- Joins a water-cooled power cable to a robot torch's feeder end: 500 A goes on to a stem, the water to a hose, and the welding wire straight through.
- Datum: the wire's axis.
- Front, on the axis: the wire guide's barb, M8 x 1, 7 mm long; a 4 mm liner runs on through.
- Front, 10 mm off the axis: the power cable's barb, M8 x 1, 7 mm long, 11 mm collar, with a 6.5 x 1 O-ring. The collar must touch bare metal, to pass current.
- Rear, on the axis: a copper stem, 9 mm outside and 5 mm bore, joined for good.
- Rear, 10 mm off the axis: the water hose's barb, M8 x 1, 7 mm long.
- It is drawn through a 31 mm bore and then a 29.5 mm bore with 8 mm hoses beside it, and works in a 32.5 mm bore centred on the wire.
- Water at 5 bar. 400 a year.

The 29.5 mm bore sets the shape. A round head would leave no way past for the hoses, so this is a flat block with round ends, 12 x 22 mm and 18 mm long. That leaves 8.75 mm for an 8 mm hose beside its long side. It is milled from CW617N, a brass that takes the silver brazing of the stem.

The water needs no cross drilling. One M8 x 1 thread runs right through, and the cable's barb and the hose's barb enter it from opposite ends. Current enters at the front and leaves by the stem at the rear. Its tightest way through the block is past the two 8 mm ports, 233 - 2 x 50 = 133 mm², only 3.8 A/mm².

The O-ring sits in a seat 8.4 mm wide and 1.5 mm deep in the port's mouth. The barb's collar and thread therefore stay bare for the current. A 20° lead-in with rounded edges lets the ring enter uncut. The stem's socket is 6 mm deep, with 0.1 mm for filler, and a 5 mm hole carries the liner through.

The part in CadQuery (millimetres):

```python
"""Cable head B. Z runs to the rear along the wire's axis; the front face lies at z = 41."""

import math
import cadquery as cq

GAP = 0.1  # room for silver filler or glue, and end play, on the diameter
LEAD_IN = 0.8  # chamfer in the mouth of a fitted hole, on the diameter
PORT_R = 10  # pitch radius of the ports
PORT_THREAD = (8, 1)
PORT_TAPPED = 8
POWER_SEAL = (8.4, 1.5)
LEAD_IN_ANGLE, LEAD_IN_L, LEAD_IN_R = 20, 0.6, 0.2  # the mouth of that seat eases the ring in, as ISO 3601-2 asks; both its edges are rounded
LEAD_IN_D = POWER_SEAL[0] + 2 * LEAD_IN_L * math.tan(math.radians(LEAD_IN_ANGLE))

LINER_WAY_D = 5
LINER_PORT_CORE = 9.6  # depth of the tap drill
HEAD_B_Z, HEAD_B_W, CABLE_HEAD_L, STEM_SOCKET_D, STEM_SOCKET_L = 41, 12, 18, 9, 6
HEAD_B_END = HEAD_B_Z + CABLE_HEAD_L

head = (
    cq.Workplane("XY", origin=(0, 0, HEAD_B_Z))
    .moveTo(0, PORT_R / 2)
    .slot2D(PORT_R + HEAD_B_W, HEAD_B_W, 90)
    .extrude(CABLE_HEAD_L)
    # liner way
    .moveTo(0, 0)
    .circle(LINER_WAY_D / 2)
    .cutBlind(CABLE_HEAD_L)
    # liner port
    .moveTo(0, 0)
    .circle(PORT_THREAD[0] / 2)
    .cutBlind(PORT_TAPPED)
    .moveTo(0, 0)
    .circle((PORT_THREAD[0] - PORT_THREAD[1]) / 2)
    .cutBlind(LINER_PORT_CORE)
    # water port
    .moveTo(0, PORT_R)
    .circle(PORT_THREAD[0] / 2)
    .cutBlind(CABLE_HEAD_L)
    # O-ring seat
    .moveTo(0, PORT_R)
    .circle(POWER_SEAL[0] / 2)
    .cutBlind(POWER_SEAL[1])
)

# stem socket
head = (
    head.copyWorkplane(cq.Workplane("XY", origin=(0, 0, HEAD_B_END)))
    .circle((STEM_SOCKET_D + GAP) / 2)
    .cutBlind(-STEM_SOCKET_L)
    .faces(">Z")
    .edges(cq.selectors.NearestToPointSelector((0, 0, HEAD_B_END)))
    .chamfer((LEAD_IN - GAP) / 2)
)

# the mouth of the O-ring's seat opens to a cone with rounded edges
lead_in = cq.Solid.makeCone(LEAD_IN_D / 2, POWER_SEAL[0] / 2, LEAD_IN_L, cq.Vector(0, PORT_R, HEAD_B_Z), cq.Vector(0, 0, 1))
head = (
    head.cut(cq.Workplane(obj=lead_in))
    .edges("%CIRCLE")
    .edges(cq.selectors.BoxSelector(
        (-5, PORT_R - 5, HEAD_B_Z - 0.1),
        (5, PORT_R + 5, HEAD_B_Z + LEAD_IN_L + 0.1),
        boundingbox=True))
    .fillet(LEAD_IN_R)
)

result = head
```
